In the spring balance of a monitor arm, a plate on an M6 x 1 adjusting screw holds the front ends of two coil springs and moves 43 mm along the screw to set the preload. The outer spring (28.8 mm outside, 4.2 mm wire) presses with up to 1,000 N and the inner one (19 mm outside, 2.9 mm wire) with 510 N. From the screw's axis, the plastic tube around the plate has a bore of 14.75 mm radius with a keyway 4.4 mm wide and 15.8 mm deep at each side, and a 6.6 mm wide slot on top, through which the setting must show under a housing of 17 mm radius. It must not turn with the screw, and 100,000 are needed a year.

The outline is flat and the same through the thickness, which suits pressing and sintering from steel powder; only the hole is drilled clean and tapped afterwards. Oil protects it.

The disc is 28.8 mm across, so it backs the whole outer spring. Two side tabs, 4 mm wide and 31.2 mm over their tips, run in the keyways and stop the plate from turning. A third tab reaches 16.4 mm up through the slot and is the pointer.

A hub of 12.5 mm centres the inner spring, whose inside is 13.2 mm. It is 4.5 mm long and gives the thread 8 mm in all, where the 3.5 mm plate alone would give three and a half turns. The springs bend the plate at the hub's edge: (1,000 x 6 + 510 x 1.8) / (2π x 6.25) = 176 N·mm per mm, or 6 x 176 / 3.5² = 86 MPa. A small fillet eases that corner.

The part in CadQuery (millimetres):

```python
"""Nut plate. Its side tabs key it in the slider, its top tab is the gauge's pointer, and its hub centres the inner spring"""

import cadquery as cq

PLAY = 0.2
ARM_R = 19.5
ARM_WALL = 2.5
BORE_R = ARM_R - ARM_WALL
SLIDER_R = BORE_R - 0.25
SLIDER_WALL = 2
NUT_T = 3.5
NUT_HUB_D = 12.5
NUT_HUB_L = 4.5
TAB_W = 4
KEYWAY_Z = 15.8
ADJUSTER_D = 6

side_tabs = (
    cq.Workplane("XY")
    .box(2 * (KEYWAY_Z - PLAY), TAB_W, NUT_T, centered=(True, True, False))
    .edges("|Z")
    .fillet(0.3)
)
top_tab = (
    cq.Workplane("XY")
    .box(TAB_W, BORE_R - 0.6, NUT_T, centered=(True, False, False))
    .edges("|Z")
    .fillet(0.8)
)
hub = cq.Workplane("XY").circle(NUT_HUB_D / 2).extrude(-NUT_HUB_L)

nut = (
    cq.Workplane("XY")
    .circle(SLIDER_R - SLIDER_WALL - 0.35)
    .extrude(NUT_T)
    .union(side_tabs)
    .union(top_tab)
    .union(hub)
)

# Fillet where the hub meets the plate
nut = nut.edges(
    cq.selectors.BoxSelector(
        (-NUT_HUB_D, -NUT_HUB_D, -1), (NUT_HUB_D, NUT_HUB_D, 1), boundingbox=True
    )
    - cq.selectors.BoxSelector(
        (-NUT_HUB_D, -NUT_HUB_D, 1), (NUT_HUB_D, NUT_HUB_D, NUT_T + 1)
    )
).filter(lambda e: e.geomType() == "CIRCLE" and abs(e.radius() - NUT_HUB_D / 2) < 0.01).fillet(0.3)

nut = nut.faces("<Z").workplane(origin=(0, 0, 0)).hole(ADJUSTER_D)

result = nut
```
